- Part: the moving cutter of one-hand pruning shears, for live stems up to 18 mm. 40,000 a year, exposed to sap and rain.
- Datum: pivot axis and the face that slides on the hook; x right, y toward the tips, the blade lying behind that face.
- Hook: counter-edge of radius 51 about (31.8, 45.2), its tip at (-15.9, 63.6). Closed, the blade must cover it.
- Pivot: journal of 8.06 diameter; a disc spring presses from behind with 160 N, its seat 3 mm behind the datum face.
- Lock tongue: 6.2 wide, centred on a ray at -59°, reaching 2.8 behind the datum face. Locked, its nose is 9.7 from the pivot and must hold the jaws shut. Drawn back, its nose is at 13.7 and must stop the jaws at 32°; they open clockwise.
- Handle: a seat round the tang, with 0.05 mm of play, whose walls take the torque; two M5 screws at (-17.8, -22.6) and (-19, -37.5) hold the tang in it.
- Worst load: 33 N m from the hand.

An edge that stays keen and can be rehoned calls for a hard steel: O1, hardened to about 58 HRC and nickel plated. At this volume it is blanked from strip. The disc spring's seat fixes the thickness at 3 mm.

The edge is an arc of radius 48, which overlaps the hook by about 2 mm when closed. It is bevelled only behind, at 23°, so the front stays flat on the hook; 3 / tan 23° makes the bevel 7 mm wide. Honing at 30° strengthens the last fraction of a millimetre. At the heel the bevel runs out round a radius and the edge curves into the neck at 6 mm, because a sharp corner there would start a crack.

The 8.1 mm bore leaves 0.04 mm of play. The heel does two jobs: a face beside the forward tongue, with 0.02 mm of gap, locks the jaws, and a shoulder farther out meets the drawn-back tongue at 32°.

CAD program (CadQuery, mm):

```python
"""Blade."""

import math
import cadquery as cq


def polar(radius, angle, aside=0, about=(0, 0)):
    """The point at radius along a ray, and aside to the left of it."""
    c, s = math.cos(math.radians(angle)), math.sin(math.radians(angle))
    return about[0] + radius * c - aside * s, about[1] + radius * s + aside * c


OPENING = 32  # degrees; the jaws take a 20 mm stem
LOCK_ANGLE = -59
TONGUE_W = 6.2
TONGUE_NOSE = 9.7
BORE_D = 8.1
BORE_CHAMFER = 0.3
SCREW_HOLE = 5.2
BLADE_SCREWS = [(-17.8, -22.6), (-19, -37.5)]
BLADE_T = 3
BEVELS = [(23, 0.1), (30, 0.01)]  # (angle, land): ground, then honed
EDGE_CENTRE, EDGE_R, EDGE_FROM, EDGE_TO = (26.7, 44), 48, 159, 220  # the edge's arc, which ends behind the hook's
EDGE_SPAN = (EDGE_TO - EDGE_FROM) / 2
RUN_OUT_R, NECK_R = 3, 6  # at the heel the bevel runs out round a radius, and the edge curves into the neck
RUN_OUT = polar(EDGE_R + RUN_OUT_R, EDGE_TO, 0, EDGE_CENTRE)
HEEL_R, SHOULDER_R, LOCK_ROOT, LOCK_FACE = 12.8, 17, TONGUE_NOSE - 0.8, TONGUE_W / 2 + 0.02
BLADE_TIP, BLADE_WAIST, BLADE_NOTCH = (-15.7, 63.6), (-13, 2), polar(LOCK_ROOT, LOCK_ANGLE, -2.4)
BLADE_TANG = [(-24.2, -21, 10), (-25.8, -43.8, 6.2), (-12.9, -44.6, 6.2), (-12.6, -28.1, 5)]
BLADE = [(*BLADE_TIP, 0.8), (*polar(EDGE_R, EDGE_FROM, -0.5, EDGE_CENTRE), 0.8),
         (*polar(EDGE_R / math.cos(math.radians(EDGE_SPAN)), EDGE_FROM + EDGE_SPAN, 0, EDGE_CENTRE), EDGE_R),
         (*polar(EDGE_R, EDGE_TO, 6, EDGE_CENTRE), NECK_R), (*BLADE_WAIST, 10), *BLADE_TANG, (*BLADE_NOTCH, 1.5),
         *[(*polar(r, LOCK_ANGLE, LOCK_FACE), 0.6) for r in (LOCK_ROOT, HEEL_R)],  # lock face
         *[(*polar(r, LOCK_ANGLE + OPENING, TONGUE_W / 2), 0.6) for r in (HEEL_R, SHOULDER_R)],  # opening stop
         (12, 9.8, 15), (-2, 33.2, 200)]


def outline(corners):
    """A closed wire from corners (x, y, radius)."""
    points = [cq.Vector(x, y, 0) for x, y, _ in corners]
    wire = cq.Workplane("XY")
    for i, (_, _, radius) in enumerate(corners):
        corner = points[i]
        back = (points[i - 1] - corner).normalized()
        ahead = (points[(i + 1) % len(points)] - corner).normalized()
        half = back.getAngle(ahead) / 2
        start = corner + back * (radius / math.tan(half))
        middle = corner + (back + ahead).normalized() * (radius / math.sin(half) - radius)
        end = corner + ahead * (radius / math.tan(half))
        wire = wire.lineTo(start.x, start.y) if i else wire.moveTo(start.x, start.y)
        wire = wire.threePointArc((middle.x, middle.y), (end.x, end.y))
    return wire.close()


def bevel(angle, land):
    """What the wheel takes off the blade: a slope along the edge from past the tip, and a cone where it runs out."""
    width = BLADE_T / math.tan(math.radians(angle))
    height = BLADE_T + RUN_OUT_R * BLADE_T / width
    up = cq.Vector(0, 0, 1)
    centre = cq.Vector(*EDGE_CENTRE, -BLADE_T - land)
    heel = cq.Vector(*RUN_OUT, -BLADE_T - land)
    sector = cq.Solid.makeCylinder(EDGE_R + 2 * RUN_OUT_R, height, centre, up, EDGE_TO - EDGE_FROM + 5)
    slope = (
        cq.Workplane(obj=sector)
        .rotate((*EDGE_CENTRE, 0), (*EDGE_CENTRE, 1), EDGE_FROM - 5)
        .cut(cq.Workplane(obj=cq.Solid.makeCone(EDGE_R - width, EDGE_R + RUN_OUT_R, height, centre, up)))
    )
    run_out = (
        cq.Workplane(obj=cq.Solid.makeCone(RUN_OUT_R + width, 0, height, heel, up, 180))
        .rotate((*RUN_OUT, 0), (*RUN_OUT, 1), EDGE_TO)
    )
    return slope, run_out


blade = (
    outline(BLADE)
    .moveTo(0, 0).circle(BORE_D / 2)
    .pushPoints(BLADE_SCREWS).circle(SCREW_HOLE / 2)
    .extrude(-BLADE_T)
    .edges(cq.selectors.NearestToPointSelector((0, 0, -BLADE_T)))
    .chamfer(BORE_CHAMFER)
)
for angle, land in BEVELS:
    slope, run_out = bevel(angle, land)
    blade = blade.cut(slope).cut(run_out)

result = blade
```
